A servo sits dry inside a submarine; its steering arm is outside in the water. Design the upright shaft that joins them and keeps the water out.

Heights count from the top of the gland. The gland's bore is 8 mm and about 9.5 mm long, right through the wall. The servo's spline, 25 teeth, 5.9 mm over the tips and 5.4 at the roots, reaches from −20.2 to −16.6 mm. A 1 mm keeper plate with a 6.4 mm hole lies on the gland and must hold the shaft in. The arm starts at +1.2 mm. Its bore is 6.1 mm with a flat, 5.6 mm across it, and 5.5 mm deep; above is a 1.5 mm web that an M3 screw clamps.

The servo gives 0.33 N·m at most and swings 35° each way. The water, often chlorinated, presses with 1 bar. Two per boat, 6,000 a year.

The shaft needs a smooth journal, a seal and a splined socket on one axis. Brass turns cleanly, can be broached, and with nickel plating stands the pool.

The journal is 7.92 mm across and ends 0.2 mm below the gland's top. There it steps to 6 mm, so the keeper's 6.4 mm hole passes the neck and holds the shoulder.

A groove 5.6 mm across and 2 mm wide, 4 mm below the top, takes an O-ring of 1.5 mm cord, squeezed to 1.2. There 0.33 N·m gives 10 MPa in shear, and about 11 at the drilled top.

The foot, at −20 mm, has a broached socket 3.4 mm deep, 0.02 mm larger than the spline. A chamfered mouth leads it on, and 1.5 mm beyond takes the broach's chips.

The top has a flat, 5.5 mm across, and an M3 thread 6 mm deep. It ends level with the arm's bore, so the screw clamps the web on it.

The part in CadQuery (millimetres):

```python
"""Steering shaft. It stands upright along z; the gland's top is at z = 60."""

import math
import cadquery as cq


def clock(radius, degrees):
    """x and y of a place on a circle round the shaft's axis, counted from +y toward +x."""
    return radius * math.sin(math.radians(degrees)), radius * math.cos(math.radians(degrees))


PLAY = 0.2  # from the keeper to the shoulder below it and to the arm above it
STEER_D = 8
GLAND_Z = 60
KEEPER_T = 1
ARM_Z, ARM_H = GLAND_Z + KEEPER_T + PLAY, 7
STEER_Z0, STEER_Z1, STEER_SEAL_Z, STEER_TOP_D, STEER_FLAT = 40, ARM_Z + ARM_H - 1.5, 56, 6, 5.5
SPLINE_D = 5.9
SPLINE_ROOT = 5.4
SPLINE_L = 3.4
SPLINE_PLAY, SPLINE_PILOT, SPLINE_MOUTH, SPLINE_RELIEF = 0.01, 5.3, 7, 1.5  # a push fit, with a lead-in and room for the broach's chips


def tapped(at, d, depth):
    """A blind thread, downward, with the drilled hole beyond it."""
    pitch = PITCHES[d]
    top = cq.Workplane("XY", origin=at)
    thread = top.circle(d / 2).extrude(-depth)
    drilled = top.circle((d - pitch) / 2).extrude(-(depth + 2 * pitch))
    return thread.union(drilled)


PITCHES = {2: 0.4, 3: 0.5, 4: 0.7, 6: 1, 8: 1, 12: 1}


def steering_shaft_line():
    """Radius and height from the top down, with the groove for a 1.5 mm cord."""
    r, top = STEER_D / 2 - 0.04, STEER_TOP_D / 2
    return [(top - 0.3, STEER_Z1), (top, STEER_Z1 - 0.3), (top, GLAND_Z - PLAY), (r, GLAND_Z - PLAY), (r, STEER_SEAL_Z + 1), (2.8, STEER_SEAL_Z + 1), (2.8, STEER_SEAL_Z - 1), (r, STEER_SEAL_Z - 1), (r, STEER_Z0 + 0.3), (r - 0.3, STEER_Z0)]


def spline_outline(play=0):
    return [clock((SPLINE_ROOT if k % 2 else SPLINE_D) / 2 + play, 7.2 * k) for k in range(50)]


shaft = (
    cq.Workplane("XZ")
    .polyline([(0, STEER_Z1), *steering_shaft_line(), (0, STEER_Z0)])
    .close()
    .revolve(360, (0, 0, 0), (0, 1, 0))
)

flat_x = STEER_FLAT - STEER_TOP_D / 2
flat = cq.Workplane("XY", origin=(flat_x, -5, ARM_Z)).box(5 - flat_x, 10, STEER_Z1 - ARM_Z, centered=False)

bottom = cq.Workplane("XY", origin=(0, 0, STEER_Z0))
spline = bottom.polyline(spline_outline(SPLINE_PLAY)).close().extrude(SPLINE_L)
pilot = bottom.circle(SPLINE_PILOT / 2).extrude(SPLINE_L + SPLINE_RELIEF)
mouth = cq.Workplane(obj=cq.Solid.makeCone(SPLINE_MOUTH / 2, SPLINE_MOUTH / 2 - 1, 1, cq.Vector(0, 0, STEER_Z0)))

result = (
    shaft.cut(flat)
    .cut(spline)
    .cut(pilot)
    .cut(mouth)
    .cut(tapped((0, 0, STEER_Z1), 3, 6))
)
```
